A tapping head backs its tap out through a small planetary set whose carrier stands still. This part is the gear between sun and ring; three share the load.

- Sun: 48 external teeth, module 0.5, 20 degree pressure angle.
- Ring: 84 internal teeth on the same axis, root diameter 43.25 mm, tip diameter 41.2 mm.
- The gear turns on a fixed hardened pin, 3 mm in diameter, 16.5 mm from that axis.
- It sits in a carrier window 6.2 mm wide, and both mating gears cover that width.
- Load: 167 N tangential at each mesh, so 333 N on the pin, at 500 rpm of the ring. Light running goes up to 2,000 rpm of the ring.
- Lubrication: grease.
- Quantity: 4,500 a year.

The centre distance and the 48-tooth sun leave 18 teeth, just enough to avoid undercut at 20 degrees. Root diameter is 7.75 mm and tip diameter 10 mm; the tips clear the ring's root by 0.125 mm.

I use 6 mm of the 6.2 mm window. Tooth bending is then 167 / (6 × 0.5 × 0.31) = 180 MPa, and it reverses every turn because the gear is loaded on both sides. That calls for case-hardened 16MnCr5. The case must stay near 0.1 mm: a tooth is only 0.75 mm thick at the pitch circle and needs a tough core.

The blank is turned, then hobbed. It has no boss, so the hob runs straight through. Teeth are thinned by 0.04 mm for backlash. The bore is ground to 3.04 mm, a running fit on the pin, and leaves 2.35 mm of steel under the teeth. At 2,000 rpm the gear spins at 84/18 × 2,000 = 9,300 rpm, so the bore needs its grease.

The model, in build123d:

```python
"""Planet."""

import math
from build123d import *

RUN = 0.04  # play of running and slip fits
MODULE, PRESSURE_ANGLE, BACKLASH = 0.5, 20, 0.04
PLANET_TEETH = 18
PLANET_D = MODULE * (PLANET_TEETH + 2)
PLANET_W = 6
PIN_D = 3


def gear(teeth, tip_d, root_d, thinner=BACKLASH):
    """Outline of an involute gear with a tooth on +x."""
    pitch_r, pressure = MODULE * teeth / 2, math.radians(PRESSURE_ANGLE)
    base_r = pitch_r * math.cos(pressure)

    def flank(r, side, turn):
        roll = math.acos(min(1, base_r / r))
        half = (math.pi * MODULE / 2 - thinner) / (2 * pitch_r) + math.tan(pressure) - pressure - math.tan(roll) + roll
        return Vector(r, 0).rotate(Axis.Z, turn + side * math.degrees(half))

    with BuildSketch() as outline:
        with BuildLine():
            for turn in [360 * i / teeth for i in range(teeth)]:
                for side in (-1, 1):
                    ThreePointArc([flank(r, side, turn) for r in (max(base_r, root_d / 2), pitch_r, tip_d / 2)])
                    if base_r > root_d / 2:
                        Line(flank(root_d / 2, side, turn), flank(base_r, side, turn))
                RadiusArc(flank(tip_d / 2, 1, turn), flank(tip_d / 2, -1, turn), tip_d / 2)
                RadiusArc(flank(root_d / 2, -1, turn + 360 / teeth), flank(root_d / 2, 1, turn), root_d / 2)
        make_face()
    return outline.sketch


with BuildPart() as planet:
    with BuildSketch():
        add(gear(PLANET_TEETH, PLANET_D, PLANET_D - 4.5 * MODULE))
        Circle((PIN_D + RUN) / 2, mode=Mode.SUBTRACT)
    extrude(amount=PLANET_W)

result = planet.part
```
